A valve stem passes through a lid into vacuum, sealed by a welded bellows that stands on the lid. One ring has to join lid, bellows, stem guide and drive housing. Heights are from the lid's underside, on the stem's axis.

- Lid: 304, 10 mm thick, with a 35 mm hole. The ring goes in from above. The joint must be leak-tight and is reached from below, also to open it when the bellows is renewed.
- Bellows: thin 316L rings, 49 mm outside and 31 mm inside, its lower end at 20 mm.
- Guide bush: 27.95 mm body with a 29.8 mm rim, 2 mm thick, whose upper face stops at 8 mm. It must come out downward, and a DIN 7993 B 30 snap ring of 2 mm wire holds it.
- Housing: 52 mm bore, standing on the lid, to be centred on the stem.
- The stem presses sideways with up to 2.5 kN.
- Inside: 1e-9 mbar, no grease. Bake at 150 °C.
- 800 are needed each year.

Stem, bellows and housing share one axis, and this ring sets it. I turn it from 316L, the bellows' own steel, whose low carbon suits two vacuum welds. Spigot, housing pilot and bush seat are cut in one chucking, so they run true to each other.

The 34.96 mm spigot drops into the lid until a 51.95 mm flange rests on top. That flange is 4 mm high and centres the housing's bore. The spigot ends 1 mm above the lid's underside, where the seam can be reached from below, both to weld it and to mill it out.

At the top, a lip 0.5 mm thick overhangs a 44 mm neck by 2.5 mm. A solid edge would draw the heat away from the thin bellows; the lip melts along with it.

Inside, a 28 mm bore takes the bush and a shoulder at 8 mm stops its rim. A 32 mm groove below holds the snap ring and leaves a wall of 1.5 mm.

The model, in build123d:

```python
"""Bellows collar."""

from build123d import *

BONNET_T = 10
HEAD_D = 44
BELLOWS_OD = 49
LIP_T = 0.5
COLLAR_D, COLLAR_H, PILOT_H, SEAM_DEEP = 35, 20, 4, 1
BUSH_D = 28
BUSH_RIM_D = 30
BUSH_RIM_T = 2
BUSH_UP = 6
SNAP_GROOVE_D = 32
SNAP_GROOVE_W = 2.1
BUSH_SEAT = BUSH_UP + BUSH_RIM_T
HOUSING_BORE = 52


def half_section(*corners):
    """The section that is revolved about z, from corners (diameter, z) or (diameter, z, chamfer)."""
    with BuildSketch(Plane.XZ) as sketch:
        Polygon(*[(d / 2, z) for d, z, *_ in corners], align=None)
        for d, z, size in (c for c in corners if len(c) == 3):
            chamfer(sketch.vertices().sort_by_distance((d / 2, z))[0], size)
    return sketch.sketch


COLLAR_SECTION = half_section(
    (BUSH_RIM_D, SEAM_DEEP, 0.5), (COLLAR_D - 0.04, SEAM_DEEP), (COLLAR_D - 0.04, BONNET_T),  # spigot, its seam sunk
    (HOUSING_BORE - 0.05, BONNET_T), (HOUSING_BORE - 0.05, BONNET_T + PILOT_H), (HEAD_D, BONNET_T + PILOT_H),  # centres the housing
    (HEAD_D, COLLAR_H - LIP_T), (BELLOWS_OD, COLLAR_H - LIP_T), (BELLOWS_OD, COLLAR_H),  # weld lip
    (BUSH_D, COLLAR_H), (BUSH_D, BUSH_SEAT, 0.3), (BUSH_RIM_D, BUSH_SEAT),  # bush's seat
    (BUSH_RIM_D, BUSH_UP), (SNAP_GROOVE_D, BUSH_UP), (SNAP_GROOVE_D, BUSH_UP - SNAP_GROOVE_W), (BUSH_RIM_D, BUSH_UP - SNAP_GROOVE_W))
section = COLLAR_SECTION

with BuildPart() as piece:
    revolve(section, Axis.Z)

result = piece.part
```
